Design the side plate of a robot's forearm. Two of them, one in front and one behind, join the elbow's fork to the servo that turns the wrist.

Distances run down the arm from the elbow axis; x is from the middle.
- Elbow end: the edge of a cross bridge, from 48 to 58 mm, with M4 threads at 53 mm, x ±17.
- Wrist end: a servo case 54 mm wide, with M4 threads at 107 and 173 mm, x ±17. A spare pair at 129 mm can hold a cable clip.
- Both seats are flush and lie 54 mm from those of the opposite plate.
- Keep clear of the elbow within 47 mm of its axis, and of a bearing flange that begins at 194 mm.
- The elbow peaks at 45 N m, which bends the pair as the two flanges of a beam.
- Eight a year, for indoor use.

Both seats are flush, so a flat plate is enough: 4 mm 6061-T6, laser-cut, tumbled and anodised. The servo's case keeps the two plates apart and is part of the structure.

With mid-planes 58 mm apart, 45 N m puts 45 / 0.058 = 776 N of pull or push into each plate. The weakest section is beside the wide end of the window, where about 29 mm of width is left. That is 115 mm² and gives 7 MPa. Strength is no concern, so the thickness serves stiffness and the screws' seats.

The plate runs from 48 to 183 mm, short of the bearing flange. It is 70 mm wide at the elbow and tapers to the servo's 54 mm. Eight holes of 4.5 mm match the bridge, the servo and the clip's pair. The outline is symmetrical, so one piece serves front and back of both arms.

The part in CadQuery (millimetres):

```python
"""Forearm plate."""

import cadquery as cq

FOREARM = 247
M4_CLEAR = 4.5


def grid(xs, ys):
    return [(x, y) for x in xs for y in ys]


def both(v):
    return (-v, v)


SERVO_100_WIDTH = 54
SERVO_100_ACROSS = 17
SERVO_100_STATIONS = (24, 46, 68, 90)
SUPPORT_WIDTH = 8
SUPPORT_Z = 2
SUPPORT_BOSS = 3
HUB_RISE = SUPPORT_Z + SUPPORT_WIDTH
SUPPORT_RISE = HUB_RISE + SUPPORT_BOSS
ELBOW_FORK_REACH = 48
BRIDGE_T = 10
LINK_T = 4
CRADLE_AXIS = BRIDGE_T + SERVO_100_WIDTH / 2
FOREARM_HORN = FOREARM - CRADLE_AXIS - SUPPORT_RISE


def outline(points, r):
    """A closed polygon with all corners rounded."""
    return cq.Workplane("XY").polyline(points).close().extrude(LINK_T).edges("|Z").fillet(r)


def servo_spots(horn):
    return grid(both(SERVO_100_ACROSS), (horn - SERVO_100_STATIONS[0], horn - SERVO_100_STATIONS[-1]))


def clip_spots(horn, row):
    """Spare holes of a 100 W servo, for a cable clip on either arm."""
    return grid(both(SERVO_100_ACROSS), (horn - SERVO_100_STATIONS[row],))


FOREARM_CLIPS = clip_spots(FOREARM_HORN, 2)


def link_plate_screws(reach, horn):
    return grid(both(SERVO_100_ACROSS), (reach + BRIDGE_T / 2,)) + servo_spots(horn)


start, half = ELBOW_FORK_REACH, SERVO_100_WIDTH / 2
plate = outline([(-half - 8, start), (half + 8, start), (half, start + 60), (half, FOREARM_HORN - 14), (-half, FOREARM_HORN - 14), (-half, start + 60)], 4)
window = outline([(-18, start + 20), (18, start + 20), (12, start + 52), (-12, start + 52)], 5)

result = (
    plate.cut(window)
    .faces(">Z")
    .workplane(origin=(0, 0, LINK_T))
    .pushPoints(link_plate_screws(ELBOW_FORK_REACH, FOREARM_HORN) + FOREARM_CLIPS)
    .hole(M4_CLEAR)
)
```
